We need the cylinder for an air hammer, 4,000 a year. All positions are in mm from its front end.

A piston with a 19.97 shank and a 23.97 head strikes at 100. Its 4 mm cross ports are then centred at 111. They must reach live air after 11 of return, and open to exhaust 5 before the blow. An anvil of 33.94 diameter slides ahead of it and stops at 99.

The housing has a 44 bore up to a shoulder at 114, then 34 to beyond 194. It supplies 6 bar from a ring groove between 123 and 147. A notch in its top, 4.4 wide, runs from 50 to 57 and must stop rotation. A nose guide grips the first 50, and exhaust must pass forward under it.

An M36 x 1.5 ring, with a 33 x 1.5 O-ring on a 33.9 neck behind its flange, closes the front, and an M27 x 1.5 bolt the rear, pulling the cylinder back. The air carries oil.

The port timing sets the narrow bore. At the blow the ports span 109 to 113 mm, so a land of 20 mm bore from 114 to 124 mm gives both the 11 and the 5 mm. Behind it, a 25.5 mm gallery with three 4 mm holes brings in the live air. O-ring grooves at 119 and 151 mm close off the housing's feed groove.

Exhaust leaves through two 6 mm holes into a waist of 39.5 mm, which still leaves 2.45 mm of wall at the relief in the anvil's bore. Two flats, 40 mm apart, carry it forward.

I turn the piece from 16MnCr5, case-harden it between the threads and grind it: the bores need a hard skin, the threads a tough one. Reliefs give the thread tools and the grinding wheel room to run out. The outside is 0.04 mm under the housing's bores, and its shoulder takes the bolt's pull. A 4 mm hole holds a pin for the notch.

The part in CadQuery (millimetres):

```python
"""Cylinder. z runs back along its axis from 50 mm behind its front end, so the brief's positions are z + 50; x points to the top."""

import math
import cadquery as cq

FRONT_D, REAR_D, SEAT_PLAY = 44, 34, 0.04
FRONT_BORE, EXHAUST_BORE, SHANK_BORE, HEAD_BORE = 34, 26, 20, 24
CYLINDER_FROM, ANVIL_STEP, LAND_FROM, SHOULDER, LAND_TO, CYLINDER_TO = -50, 49, 64, 64, 74, 144
GALLERY_W, GALLERY_D, PORT_D, FEED_PORTS = 6, 25.5, 4, 3
FLATS, EXHAUST_X, EXHAUST_D = 40, 54, 6
WAIST_D, WAIST_FROM, WAIST_TO, WAIST_R = 39.5, 12, 60, 3
SEAL_XS = (69, 101)
SEAL_GROOVE_D = 30.8
SEAL_GROOVE_W = 2.7
FRONT_THREAD, REAR_THREAD, PITCH, THREAD_L = 36, 27, 1.5, 12  # five to seven turns engage, as strong as the thin walls that carry them
RELIEF_W, RELIEF, BORE_LEAD_IN = 3, 0.3, 2
LOCK_SEAL_D = 36.4
LOCK_SEAL_DEPTH = 2.5
LOCK_PIN_X = 4
LOCK_PIN_DEPTH = 3
PIN_D = 4
LEAD_IN, EDGE = 1, 0.5


def turned(profile):
    """A round body about z from its outside (diameter, z), closed on the axis at both ends."""
    points = [(0, profile[0][1]), *((d / 2, z) for d, z in profile), (0, profile[-1][1])]
    return cq.Workplane("XZ").polyline(points).close().revolve(360, (0, 0), (0, 1))


def rod(d, start, end):
    return turned([(d, start), (d, end)])


def lead_in(d, mouth, length):
    """The 30 degree cone that eases an O-ring into a bore, up to its mouth."""
    return [(d, mouth - length), (d + 2 * length * math.tan(math.radians(30)), mouth)]


def ring(bore, d, start, end):
    return cq.Workplane("XY", origin=(0, 0, start)).circle(d / 2).circle(bore / 2).extrude(end - start)


def bevelled(d, end, size):
    """The chamfer at an end of a diameter, size signed toward the middle."""
    return [(d - 2 * abs(size), end), (d, end + size)][::1 if size > 0 else -1]


def undercut(d, start, end):
    """A round-bottomed relief for the grinding wheel."""
    return ring(d, d + 10, start, end).edges(cq.selectors.RadiusNthSelector(0)).fillet(0.48 * (end - start))


def cylinder_outside():
    """The outside turned about z, with the round-cornered waist in its front diameter."""
    front, rear = FRONT_D - SEAT_PLAY, REAR_D - SEAT_PLAY
    nose = [(d / 2, z) for d, z in bevelled(front, CYLINDER_FROM, LEAD_IN)]
    tail = [(d / 2, z) for d, z in [*bevelled(front, SHOULDER, -EDGE), (rear, SHOULDER), *bevelled(rear, CYLINDER_TO, -LEAD_IN)]]
    low, high = WAIST_FROM + WAIST_R, WAIST_TO - WAIST_R
    centre = WAIST_D / 2 + WAIST_R
    angle = math.acos((centre - front / 2) / WAIST_R)
    rim = WAIST_R * math.sin(angle)
    middle = centre - WAIST_R * math.cos(angle / 2)
    rise = WAIST_R * math.sin(angle / 2)
    return (
        cq.Workplane("XZ")
        .moveTo(0, CYLINDER_FROM)
        .polyline(nose, includeCurrent=True)
        .lineTo(front / 2, low - rim)
        .threePointArc((middle, low - rise), (WAIST_D / 2, low))
        .lineTo(WAIST_D / 2, high)
        .threePointArc((middle, high + rise), (front / 2, high + rim))
        .polyline([*tail, (0, CYLINDER_TO)], includeCurrent=True)
        .close()
        .revolve(360, (0, 0), (0, 1))
    )


CYLINDER_UNDERCUT = (REAR_D - 2, SHOULDER, SHOULDER + 2)
CYLINDER_GROOVES = [(SEAL_GROOVE_D, x - SEAL_GROOVE_W / 2, x + SEAL_GROOVE_W / 2) for x in SEAL_XS]
FRONT_RELIEFS = [(FRONT_THREAD + 2 * RELIEF, CYLINDER_FROM + THREAD_L, CYLINDER_FROM + THREAD_L + RELIEF_W), (FRONT_BORE + 2 * RELIEF, ANVIL_STEP - RELIEF_W, ANVIL_STEP)]
FRONT_MOUTH = [(d, CYLINDER_FROM - z) for d, z in [*lead_in(LOCK_SEAL_D, 0, LEAD_IN)[::-1], (LOCK_SEAL_D, -LOCK_SEAL_DEPTH)]]
BORE_MOUTH = [(FRONT_THREAD - 1.082 * PITCH, FRONT_RELIEFS[0][2]), (FRONT_BORE, FRONT_RELIEFS[0][2] + BORE_LEAD_IN)]
REAR_RELIEFS = [(REAR_THREAD + 2 * RELIEF, CYLINDER_TO - THREAD_L - RELIEF_W - 1, CYLINDER_TO - THREAD_L - 1), (GALLERY_D, LAND_TO, LAND_TO + GALLERY_W)]

cylinder = cylinder_outside().cut(undercut(*CYLINDER_UNDERCUT))
for d, a, b in CYLINDER_GROOVES:
    cylinder = cylinder.cut(ring(d, FRONT_D, a, b))

bores = [(FRONT_THREAD, CYLINDER_FROM, FRONT_RELIEFS[0][1]), (FRONT_BORE, CYLINDER_FROM, ANVIL_STEP), (EXHAUST_BORE, ANVIL_STEP, LAND_FROM),
         (SHANK_BORE, LAND_FROM, LAND_TO), (HEAD_BORE, LAND_TO, CYLINDER_TO), (REAR_THREAD, REAR_RELIEFS[0][2], CYLINDER_TO)]
for bore in bores + FRONT_RELIEFS + REAR_RELIEFS:
    cylinder = cylinder.cut(rod(*bore))
cylinder = cylinder.cut(turned(FRONT_MOUTH)).cut(turned(BORE_MOUTH))

# The exhaust spreads round the waist, and the flats lead it forward to the nose
flats = (
    cq.Workplane("XY", origin=(0, 0, CYLINDER_FROM))
    .rarray(1, FLATS + 5, 1, 2)
    .box(FRONT_D, 5, WAIST_FROM + WAIST_R - CYLINDER_FROM, centered=(True, True, False))
)
exhaust = cq.Workplane("XZ", origin=(0, 0, EXHAUST_X)).circle(EXHAUST_D / 2).extrude(FRONT_D / 2, both=True)
cylinder = cylinder.cut(flats).cut(exhaust)

port = cq.Workplane("YZ", origin=(REAR_D / 4, 0, LAND_TO + GALLERY_W / 2)).circle(PORT_D / 2).extrude(REAR_D / 2)
for i in range(FEED_PORTS):
    cylinder = cylinder.cut(port.rotate((0, 0, 0), (0, 0, 1), 180 + i * 360 / FEED_PORTS))

lock_pin = cq.Workplane("YZ", origin=(FRONT_D / 2, 0, LOCK_PIN_X)).circle(PIN_D / 2).extrude(LOCK_PIN_DEPTH, both=True)
cylinder = cylinder.cut(lock_pin)

result = cylinder
```
